Closes the rear of a floor-printing robot's body and carries its print head. Datum: middle of the lower edge, seen from outside; x right, z up, in mm.

- Two posts inside, 30 wide, centred at x = ±141, with M4 threads at x = ±133 and ±149, z = 11, 37, 95 and 123.
- Corner covers begin at x = ±157; the deck's underside is at z = 130.
- Outside lies a 3 mm mounting plate, to x = ±90 below z = 60 and ±98 above. It needs M4 threads in this part at (±90, 72). The head's controller stands on it, over a 96 × 76 window round (0, 60).
- The head's yoke bolts through at x = ±84, z = 46 and 56. It carries about 2.3 kg, 90 mm outboard.
- The head's controller (0.75 kg) bolts through at (±60, 15) and (±60, 105). Its supply socket is at (0, 60), and its back needs the body's air.
- A push-in air vent, 25 hole and 30 flange, needs a place.
- Dusty site; 5 a year.

Every neighbour meets this part in one plane, so a flat sheet does the job: 5052, 2 mm thick, laser-cut, edges broken on both sides, anodised black. At five a year it needs no tool.

It is 313.4 × 130 mm, which leaves 0.3 mm to each corner cover. Sixteen 4.5 mm holes fix it to the posts. The head's load crosses only 36 mm of free sheet between the yoke's arm, at x = 90, and the post's edge at 126, and the mounting plate backs the sheet at the yoke. On the right it has to pass above and below the vent's hole. At about 1 N m a side I expect 2 mm to do; its give is to be tested.

A 96 × 76 mm window round (0, 60) passes the supply lead and opens the controller's back to the body's air; it stays clear of all the bolts. Two 5.4 mm holes take self-clinching M4 nuts, since 2 mm of sheet holds too little thread. The vent goes at (106, 46), the free strip between mounting plate and post. The top edge runs unbroken under the deck. No neighbour needs a slot there, and between the posts, whose edges are at x = ±126, nothing behind the sheet would cover one: even 2 × 6 mm would let dust in.

CAD program (CadQuery, mm):

```python
"""Rear panel, drawn flat and seen from outside: x right and y up (the brief's z) from the middle of the lower edge, z outward from the inner face.
BODY_Z, DECK_Z, SADDLE_Z, SLOT_Z and the heights in BOX_SCREWS and BOX_SUPPLY count from the floor."""

import cadquery as cq

SEAM = 0.3  # between panels and covers
CLEAR = {2: 2.4, 3: 3.4, 4: 4.5, 5: 5.5}
CLINCH = {3: (4.2, 6.3, 1.5), 4: (5.4, 7.9, 2)}  # self-clinching nuts: hole, body, height
BODY_W, BODY_Z, DECK_Z = 456, 120, 252
PANEL_T = 2
BODY_H = DECK_Z - BODY_Z
COVER_W = 71
END_HALF = BODY_W / 2 - COVER_W - SEAM
PANEL_COLUMNS, PANEL_ROWS = (133, 149), (11, 37, 95, 123)  # screws of the end panels, up from the body's underside
VENT_AT = (106, 46)
VENT_HOLE = 25
SADDLE_Z = 121
SADDLE_H = 40
YOKE_Z = SADDLE_Z + SADDLE_H
YOKE_ARM = (78, 90)
YOKE_SCREW_Z = (5, 15)
BOX_SCREWS = [(x, z) for x in (-60, 60) for z in (135, 225)]
BOX_SUPPLY = (0, 180, 16)
BOX_WINDOW = (96, 76)  # through plate and panel: passes the supply lead, and lets the body's air cool the controller's back
SLOT_X = 90
SLOT_Z = (192, 235)


def shifted(points, by):
    return [(x + by[0], y + by[1]) for x, y in points]


PANEL_H = BODY_H - PANEL_T
END_SCREWS = [(s * x, z) for s in (-1, 1) for x in PANEL_COLUMNS for z in PANEL_ROWS]
YOKE_SCREWS = [(s * sum(YOKE_ARM) / 2, YOKE_Z + z) for s in (-1, 1) for z in YOKE_SCREW_Z]
SLOT_SCREWS = [(-SLOT_X, SLOT_Z[0]), (SLOT_X, SLOT_Z[0])]
REAR_NUTS = shifted(SLOT_SCREWS, (0, -BODY_Z))

window = (
    cq.Workplane("XY")
    .box(*BOX_WINDOW, PANEL_T, centered=(True, True, False))
    .edges("|Z")
    .fillet(8)
    .translate((BOX_SUPPLY[0], BOX_SUPPLY[1] - BODY_Z, 0))
)

panel = (
    cq.Workplane("XY")
    .box(2 * END_HALF, PANEL_H, PANEL_T, centered=(True, False, False))
    .faces(">Z")
    .workplane(origin=(0, 0, PANEL_T))
    .pushPoints(END_SCREWS + shifted(YOKE_SCREWS + BOX_SCREWS, (0, -BODY_Z)))
    .hole(CLEAR[4])
    .pushPoints([VENT_AT])
    .hole(VENT_HOLE)
    .pushPoints(REAR_NUTS)
    .hole(CLINCH[4][0])
    .cut(window)
)

result = panel
```
